A robot's cables and air hoses rise through the middle of its turning axis. This part stands still around them and keeps the gearbox grease out.

Heights are from the base's deck. The deck has a bore of 86, 7 deep, true to the axis, with four M6 threads on a 112 circle and an O-ring groove of 92 bore. The reducer leaves a space 138 across just above the deck. Higher up, a hollow gear with a 96 bore turns round the part at up to 600 rpm. At 174 to 186 the turret carries a 90 x 110 x 12 lip seal, which slides on the part at 95°/s.

The harness needs a clear 75 mm. There is no load beyond seal drag and the harness rubbing. 3,000 a year.

The seal fixes the outside at 90 and the turning gear leaves only 3 mm round it, so the part has to stand true. An 85.96 pilot, 6 long, enters the deck's bore and centres it. The pilot is too short to hold the part upright; the flange's underside does that. Pilot, underside and the 90 surface are ground in one holding, so the seal sees little runout.

The bore is 80, which leaves a 5 mm wall, 3 mm at the pilot, and room to spare for the harness. A flange 130 across and 8 thick covers the O-ring groove, takes the four M6 screws and stays inside the 138 space.

It is turned from thick C45 tube, which wastes less than bar. Left soft, at about 200 HB, the steel would let the seal's lip wear a groove in it, so from 170 to 187 the 90 surface is induction-hardened about 1 mm deep, to at least 45 HRC, before it is ground. The top ends at 191, 5 mm above the seal. The other turned edges have 1 mm chamfers, which inside spare the cables. Outside at the top, 1 mm would be too little to lead the seal on: it would narrow the top only to 88, where a seal for 90 needs 85.5, and the turret brings the seal down lip first, so the lip could fold or be cut. The top's outer chamfer is therefore 2.25 deep and 3.9 long, at 30° to the axis, and both its edges are rounded to a 1 mm radius once the 90 surface is ground. With its rounding it begins at 186.8, still above the seal.

CAD program (CadQuery, mm):

```python
"""Cable pipe. z = 0 is the pilot's lower end, 6 below the deck."""

import cadquery as cq

PLAY = 0.04  # off a spigot or a pin that slides into its bore
PIPE_PILOT = (86, 6)  # diameter of its seat in the deck, and length; the seat is bored true to the turning axis, so that the pipe stands true in its lip seal
FLANGE = (130, 8)  # diameter, length
PIPE = (90, 183)
BORE = 80
EDGE = 1
# From 170 to 187 above the deck, the 90 surface is induction-hardened to at least 45 HRC, then ground
SEAL_LEAD = (2.25, 3.9, 1)  # depth, length and edge radius of the top's outer chamfer, which leads the lip seal on
PIPE_BOLTS = (6.6, 112, 4, 45)  # M6 clearance, bolt circle, count, first angle

deep, long, radius = SEAL_LEAD
pilot, flange, r, bore = (PIPE_PILOT[0] - PLAY) / 2, FLANGE[0] / 2, PIPE[0] / 2, BORE / 2
deck = PIPE_PILOT[1]
head = deck + FLANGE[1]
top = head + PIPE[1]

# Half the section, up the outside and down the inside
profile = [
    (pilot - EDGE, 0),
    (pilot, EDGE),
    (pilot, deck),
    (flange - EDGE, deck),
    (flange, deck + EDGE),
    (flange, head - EDGE),
    (flange - EDGE, head),
    (r, head),
    (r, top - long),  # these two points are the top's outer chamfer
    (r - deep, top),
    (bore + EDGE, top),
    (bore, top - EDGE),
    (bore, EDGE),
    (bore + EDGE, 0),
]

pipe = (
    cq.Workplane("XZ")
    .polyline(profile)
    .close()
    .revolve(360, (0, 0, 0), (0, 1, 0))
    .edges("%CIRCLE")
    .filter(lambda e: e.Center().z > top - long - 0.01 and e.radius() > r - deep - 0.01)
    .fillet(radius)
)

clearance, pcd, count, first = PIPE_BOLTS
holes = (
    cq.Workplane("XY", origin=(0, 0, deck))
    .polarArray(pcd / 2, first, 360, count)
    .circle(clearance / 2)
    .extrude(FLANGE[1] + 0.5)
)

result = pipe.cut(holes)
```
